Two joints of a robot's wrist meet at right angles in this hollow body, which passes 105 Nm at peak from one to the other. From the point where their axes cross, one spigot enters 70 mm below and the other 67 mm to the side; each is 85.9 mm across and 12 mm long, with eight radial M4 threads 6.2 mm inside the mouth (the first at 22.5°) and four 8 mm square keys standing out to 47.2 mm radius at 0, 90, 180 and 225°, counted anticlockwise as one looks into the mouth, from the direction square to both axes that lies on the right when one faces the side mouth, cap up. The side joint's drive unit, 72 mm across, reaches about 90 mm in from its mouth, a 102 mm cap with four M3 screws on an 88 mm circle at 45° closes the top 52 mm above the crossing, and silicone sleeves of 93 mm bore are stretched over the M4 screws; 60 a year, indoors.

Milled from solid, this body would be mostly chips, and 60 a year don't pay for a die, so it is an A356 sand casting round one core. A 102 mm barrel with a 98 mm branch and 4 mm walls leaves 94 mm inside the barrel for the drive unit.

Only the three ends are machined. Each mouth gets an 86 mm bore and a 95 mm land for its sleeve, which leaves a 4.5 mm wall for the M4 countersinks. Four slots, 8 mm wide and 10.5 mm deep, take the keys without play. At 105 Nm each key pushes with 105 / (4 x 0.045) = 580 N on 4.2 x 7.2 mm, since its edges are chamfered by 0.4 mm, or 19 MPa, so the metal can be used as cast.

Four lugs inside the top rim, 9 mm wide and joined to the wall, carry the cap's M3 threads. A 4 mm fillet joins barrel and branch. The screw holes are drilled radially in a jig, and the outside is powder-coated.

The model, in build123d:

```python
"""Third wrist housing."""

import math
from dataclasses import dataclass
from types import SimpleNamespace as Sizes
from build123d import *

PITCH = {3: 0.5, 4: 0.7, 5: 0.8, 6: 1.0, 8: 1.25, 10: 1.5, 12: 1.75, 16: 2.0}
TAP_DRILL = {3: 2.5, 4: 3.3, 5: 4.2, 6: 5.0, 8: 6.8, 10: 8.5, 12: 10.2, 16: 14.0}
CLEAR = {3: 3.4, 4: 4.5, 5: 5.5, 6: 6.6, 8: 9.0, 10: 11.0, 12: 13.5}
COUNTERBORE = {3: 6.5, 4: 8.0, 5: 10.0, 6: 11.0, 8: 14.5, 10: 18.0, 12: 20.0}
SUNK = 0.3  # a countersunk head lies so far under its face
PASTE_GAP = 0.2
LEAD = 0.5  # lead-in chamfers
WRIST_2 = 128
KEY = Sizes(back=2, clear=0.5, corner=3.2, edge=0.4)  # back: from a spigot's free end to its keys; clear: under a key, in the collar's slot
GAP = 1  # between a housing and the collar that turns against it
BAND = 3.5


def collar(band, bore, depth, row, screw, length, count, key, keyed):
    """A coupling: a spigot in a collar, held by a ring of radial countersunk screws under a band, so far from the mouth.
    Square keys (side, length), driven into the spigot with retaining compound, bear with their flat sides in slots of the collar and take the torque; they stand unevenly, so that it fits one way only"""
    return Sizes(band=band, outside=band - 4, land=band - 2 * BAND, bore=bore, cored=bore - 8, depth=depth, row=row, screw=screw, length=length, count=count,
                 key=key, key_angles=[360 * k / count for k in keyed])


LARGE_COLLAR, ELBOW_COLLAR = collar(178, 160, 16, 9, 5, 14, 16, (10, 14), (0, 3, 5, 8, 11, 14)), collar(152, 134, 16, 9, 5, 14, 12, (10, 14), (0, 2, 5, 7, 9))
WRIST_COLLAR = collar(102, 86, 12, 6.2, 4, 10, 8, (8, 10), (0, 2, 4, 5))
BEARINGS = {"698": (8, 19, 6), "6802": (15, 24, 5), "6804": (20, 32, 7), "6805": (25, 37, 7), "6806": (30, 42, 7),
            "6807": (35, 47, 7), "6808": (40, 52, 7), "6810": (50, 65, 7)}
SLANT = 0.35
ROUND_BOARD = Sizes(name="Drive board", plate="Cable plate", d=110, hole=34, circle=76, hub=52, grommet=28, plug=46, fused_plug=48, poles=5.7, mated=23, core=2.3, lead=7, tie=63, tie_pitch=3, bus=3,
                    pegs={"power in": 10.87, "power out": 10.87, "motor": 10.87})
SMALL_BOARD = Sizes(name="Wrist board", plate="Wrist cable plate", d=72, hole=18, circle=44, hub=28, grommet=16, plug=30, fused_plug=30.5, poles=3, mated=17, core=1.4, lead=3.5, tie=41, tie_pitch=2.2, bus=2.5, pegs={})
PCB = 1.6
SPACER = 10
LARGE = Sizes(name="Large", collar=LARGE_COLLAR, d=178, wall=8, end=103, branch=123, top=104, seam=98, edge=13, blend=9, lug=(80, 9, 4, 16),
              gear=40, hat=True, ratio=160, seat=170, mount=(158, 6, 55, 12), throat=147, inner=135, cup=102, out=(120, 6, 40, 16), dish=132, web=6,
              tie=(136, 4, 12), spline=135, pilot=140, o_ring=143, window=(22, 38, 6.5), pole=2.8, stator=110, can=117, rotor=66, hub=60, rotor_seat=46, shaft_bore=32, tube=30, tube_wall=2.5,
              front="6810", rear="6808", steady="6806", seal=(72, 8), brake=90, encoder=56, board=ROUND_BOARD,
              z_flange=21, z_seat=60, z_ring=83, z_spline=60, plate=6, z_boss=74, z_stator=(78, 116), z_wall=(120, 130), brake_h=20, wave=14,
              rated=586, peak=840, tilt=849, motor="5.5 Nm 1.8 kW", holding=6)
ELBOW = Sizes(name="Elbow", collar=ELBOW_COLLAR, d=152, wall=5, end=84, branch=98, top=91, seam=82, edge=12, blend=6, lug=(67, 9, 4, 16),
              gear=32, hat=False, ratio=120, seat=138, mount=(127, 5, 25, 10), throat=117, inner=90, cup=82, out=(74, 6, 20, 12), dish=98, web=6,
              tie=(106.5, 4, 20), spline=115, pilot=92, o_ring=95, window=(22, 30, 6.5), pole=1.8, stator=90, can=98, rotor=54, hub=50, rotor_seat=38, shaft_bore=27, tube=25, tube_wall=2.5,
              front="6808", rear="6807", steady="6805", seal=(62, 7), brake=90, encoder=52, board=ROUND_BOARD,
              z_flange=9, z_seat=22, z_ring=56, z_spline=46, plate=5, z_boss=62, z_stator=(65, 97), z_wall=(100, 109), brake_h=14, wave=11,
              rated=280, peak=455, tilt=310, motor="3.2 Nm 800 W", holding=4)
WRIST = Sizes(name="Wrist", collar=WRIST_COLLAR, d=102, wall=4, end=57, branch=67, top=80, seam=62, edge=18, blend=4, lug=(44, 9, 3, 12),
              gear=20, hat=False, ratio=100, seat=93, mount=(85, 4, 16, 8), throat=77, inner=56, cup=51, out=(41, 4, 12, 10), dish=58, web=5,
              tie=(68.5, 3, 16), spline=75, pilot=56, o_ring=58, window=(13, 20, 4), pole=1.8, stator=57, can=62, rotor=33, hub=30, rotor_seat=23, shaft_bore=16, tube=15, tube_wall=1,
              front="6805", rear="6804", steady="6802", seal=(38, 4), brake=54, encoder=32, board=SMALL_BOARD,
              z_flange=7, z_seat=15, z_ring=24, z_spline=32, plate=4, z_boss=45, z_stator=(47, 70), z_wall=(72, 81), brake_h=12, wave=8,
              rated=64, peak=105, tilt=90, motor="0.8 Nm 280 W", holding=1)
HAT = Sizes(z_spline=(3, 20), z_rim=(50, 54), race=137, bore=108, pilot=105, o_ring=107, boss=39, z_boss=9, wave_seat=48, neck=52, recess=130, rim_play=0.4, press=0.06)
PILOT = 2
INNER_NOSE = 3
TUBE_RELIEF = 0.2
for J in (LARGE, ELBOW, WRIST):
    J.z_teeth = HAT.z_spline[1] if J.hat else J.z_spline - PILOT - 1
    J.z_wave = (J.z_teeth - J.wave, J.z_teeth)
    J.z_steady = (HAT.z_boss if J.hat else J.z_wave[0]) + 1
    J.z_gear = HAT.z_rim[1] if J.hat else J.z_spline
    J.z_seal = J.z_gear + 0.5 - (0 if J.hat else PILOT)
    J.z_neck = J.z_gear - PILOT if J.hat else J.z_teeth
    J.turns = J.ratio + 1 if J.hat else -J.ratio
    J.z_front = J.z_boss - BEARINGS[J.front][2]
    J.z_rear = J.z_wall[1] - 2 - BEARINGS[J.rear][2]
    J.z_brake = J.z_wall[1] + J.brake_h
    J.z_encoder = J.z_brake + PCB + 1
    J.z_board = J.z_brake + PCB + SPACER
    J.z_reader = J.z_board + PCB + SPACER
    J.z_plate = J.z_reader + PCB
    J.z_land = J.z_seal - 0.5 + J.seal[1]
    J.wave_seat = HAT.wave_seat if J.hat else J.hub - 2
    J.brake_seat = BEARINGS[J.rear][0] - 1
    J.encoder_seat = J.brake_seat - 1
    J.boss = BEARINGS[J.rear][1] + 6
    J.flange = J.throat - PASTE_GAP
    J.tube_l = J.z_reader - 1 + INNER_NOSE
    J.way = J.tube - 2 * J.tube_wall
    J.stem = J.tube - TUBE_RELIEF
WRIST_3_HOUSING = Sizes(**{**vars(WRIST), "end": WRIST_2 - WRIST.end - GAP, "seam": 52, "top": 70, "edge": 13})
UP, DOWN = Vector(0, 0, 1), Vector(0, 0, -1)
BASE = (Align.CENTER, Align.CENTER, Align.MIN)


@dataclass
class Bore:
    """One hole: where it starts, its way in, the drill and its depth, and what follows the drill."""
    at: Vector
    along: Vector
    d: float
    depth: float
    through: bool = True
    tap: float = 0
    tap_depth: float = 0
    sink: float = 0
    counterbore: tuple = ()
    ream: bool = False
    point: float = 140


def clearance(at, along, size, depth, sunk=False, recess=0):
    """For a screw of that size, with a countersink or a counterbore so deep."""
    return Bore(Vector(at), Vector(along), CLEAR[size], depth, sink=2.24 * size + 2 * SUNK if sunk else 0, counterbore=(COUNTERBORE[size], recess) if recess else ())


def tapped(at, along, size, depth, through=False):
    return Bore(Vector(at), Vector(along), TAP_DRILL[size], depth if through else depth + 2 * PITCH[size], through, size, depth)


def pilot_drill(d):
    """The drill that goes before a reamer."""
    return round(d - 0.2, 1) if d < 13 else round(d) - 0.5


def polar(r, angle, z=0):
    return Vector(r * math.cos(math.radians(angle)), r * math.sin(math.radians(angle)), z)


def bolt_circle(d, count, z, start=0):
    return [polar(d / 2, start + 360 * k / count, z) for k in range(count)]


def outline(points, plane=Plane.XY):
    """A closed polygon as a face on that plane."""
    corners = [p for p, q in zip(points, [*points[1:], points[0]]) if math.dist(p, q) > 1e-9]
    twice_area = sum(p[0] * q[1] - q[0] * p[1] for p, q in zip(corners, [*corners[1:], corners[0]]))
    return plane * Face(Wire.make_polygon(corners if twice_area > 0 else corners[::-1]))


def half_section(profile):
    """(diameter, z) corners as the face that is revolved about Z."""
    return outline([(d / 2, z) for d, z in profile], Plane.XZ)


def core_section(profile, radius=2.5):
    """A sand core's half section, rounded at every corner between its two ends."""
    face = half_section(profile)
    return face.fillet_2d(radius, [v for v in face.vertices() if any(math.dist((2 * v.X, v.Z), corner) < 1e-6 for corner in profile[2:-2])])


def ring(bore, outside, z0, z1):
    return [(bore, z0), (outside, z0), (outside, z1), (bore, z1)]


def drill(bores):
    """Cuts those holes in the part that is being built."""
    tools = []
    for b in bores:
        side = [(b.d, b.depth), (0, b.depth + (0 if b.through else b.d / 2 / math.tan(math.radians(b.point / 2))))]
        if b.tap:
            side = [(b.tap, 0), (b.tap, b.tap_depth), *([(0, b.depth)] if b.through else [(b.d, b.tap_depth), *side])]
        elif b.ream and not b.through:
            pilot = pilot_drill(b.d)
            side = [(b.d, 0), (b.d, b.depth), (pilot, b.depth), (pilot, b.depth + 0.5), (0, side[1][1] + 0.5)]
        elif b.sink:
            side = [(b.sink + 1.5, -2), (b.sink + 1.5, -0.75), (b.d, (b.sink - b.d) / 2), *side]
        elif b.counterbore:
            side = [(b.counterbore[0], 0), b.counterbore, (b.d, b.counterbore[1]), *side]
        else:
            side = [(b.d, 0), *side]
        tools.append(Plane(b.at, z_dir=b.along) * Solid.revolve(half_section([(0, side[0][1]), *side]), 360, Axis.Z))
    if tools:
        add(tools, mode=Mode.SUBTRACT)


def rod(at, along, d, length, mode=Mode.ADD):
    """A cylinder from that point, in the part that is being built."""
    with Locations(Plane(at, z_dir=along)):
        Cylinder(d / 2, length, align=BASE, mode=mode)


def collar_screws(C, frame=Location()):
    """Where each radial screw of a collar meets the land, and its way in. The frame lies in the collar's mouth, z outward."""
    angles = [360 * (k + 0.5) / C.count for k in range(C.count)]
    return [((frame * Pos(polar(C.land / 2, a, -C.row))).position, turn(frame, -polar(1, a))) for a in angles]


def turn(frame, way):
    """That direction of a frame, seen from outside."""
    return (frame * Pos(Vector(way))).position - frame.position


def collar_holes(C, frame=Location()):
    return [clearance(at, way, C.screw, (C.land - C.bore) / 2 + 1, sunk=True) for at, way in collar_screws(C, frame)]


def key_slot(C):
    """Width and depth of the slots in a collar's mouth. They take the keys without play."""
    return C.key[0], C.depth - KEY.back + KEY.clear


def machine_collar(C, frame):
    """Cuts a collar's bore, the land for its band, its key slots and its screw holes."""
    bore = [(0, -C.depth), (C.bore, -C.depth), (C.bore, -LEAD), (C.bore + 2 * LEAD, 0), (0, 0)]
    for profile in (bore, ring(C.land, C.band + 4, -C.depth, 0)):
        add(frame * Solid.revolve(half_section(profile), 360, Axis.Z), mode=Mode.SUBTRACT)
    width, depth = key_slot(C)
    add([frame * Rot(Z=a) * Pos(C.cored / 2, -width / 2, -depth) * Solid.make_box((C.band - C.cored) / 2, width, depth + 1) for a in C.key_angles], mode=Mode.SUBTRACT)
    drill(collar_holes(C, frame))


def mouth(at, way):
    """The frame of a collar at that point."""
    return Plane(at, x_dir=(0, 1, 0), z_dir=way).location


def branch_mouth(J):
    return mouth((J.branch, 0, 0), (1, 0, 0))


def seam(J, slant=SLANT):
    """The plane on which a housing ends and its cap's gasket lies."""
    return Plane((0, 0, J.seam - slant * J.d / 2), x_dir=(1, 0, slant), z_dir=(-slant, 0, 1))


def lug_points(J, slant=SLANT):
    return [Vector(p.X, p.Y, seam(J, slant).origin.Z + slant * p.X) for p in bolt_circle(2 * J.lug[0], 4, 0, 45)]


def lug_holes(J, slant=SLANT):
    return [tapped(p, -seam(J, slant).z_dir, J.lug[2], J.lug[3] - 4) for p in lug_points(J, slant)]


def tee(J, beyond=0):
    """The outside of a housing: barrel and branch with their blend, each end so much longer."""
    with BuildPart() as body:
        with Locations(Pos(0, 0, -J.end - beyond) * Rot(Z=180)):
            Cylinder(J.d / 2, J.end + J.top + 20 + 2 * beyond, align=BASE)
        with Locations(Plane((0, 0, 0), x_dir=(0, 0, -1), z_dir=(1, 0, 0))):
            Cylinder(J.collar.outside / 2, J.branch + beyond, align=BASE)
        fillet([e for e in body.edges() if e.geom_type not in (GeomType.LINE, GeomType.CIRCLE)], J.blend)
    return body.part


def lugs(J, slant, beyond=0):
    """The four bosses for a cap's screws, each with a web to the wall. They keep out of the drive unit's way."""
    out, normal = [], seam(J, slant).z_dir
    for p in lug_points(J, slant):
        radial = Vector(p.X, p.Y, slant * p.X).normalized()
        with BuildPart() as lug:
            with BuildSketch(Plane(p + normal * min(beyond, 2), x_dir=radial, z_dir=normal)):
                with Locations((7, 0)):
                    SlotCenterToCenter(14, J.lug[1])
            extrude(amount=-J.lug[3] - 3 - min(beyond, 2))
            rod((0, 0, 0), UP, J.board.d + 6, J.top, Mode.SUBTRACT)
        out.append(lug.part)
    return out


def wrist_3_mouth():
    return mouth((0, 0, -WRIST_3_HOUSING.end), DOWN)


def wrist_3_room(beyond=0):
    J, C = WRIST_3_HOUSING, WRIST_COLLAR
    with BuildPart() as core:
        neck = -J.end + C.depth + 4
        revolve(core_section([(0, -J.end - beyond), (C.cored, -J.end - beyond), (C.cored, neck), (J.d - 2 * J.wall, neck + 6), (J.d - 2 * J.wall, J.top + beyond), (0, J.top + beyond)]), Axis.Z)
        branch = [(0, 0), (C.outside - 2 * J.wall, 0), (C.outside - 2 * J.wall, J.branch - C.depth - 8), (C.cored, J.branch - C.depth - 4), (C.cored, J.branch + beyond), (0, J.branch + beyond)]
        add(Plane.YZ * Solid.revolve(core_section(branch), 360, Axis.Z))
        add(lugs(J, 0, beyond), mode=Mode.SUBTRACT)
    return core.part


J = WRIST_3_HOUSING
with BuildPart() as housing:
    add(tee(J))
    split(bisect_by=seam(J, 0), keep=Keep.BOTTOM)
    add(wrist_3_room(1), mode=Mode.SUBTRACT)
    for frame in (branch_mouth(J), wrist_3_mouth()):
        machine_collar(J.collar, frame)
    drill(lug_holes(J, 0))

result = housing.part
```
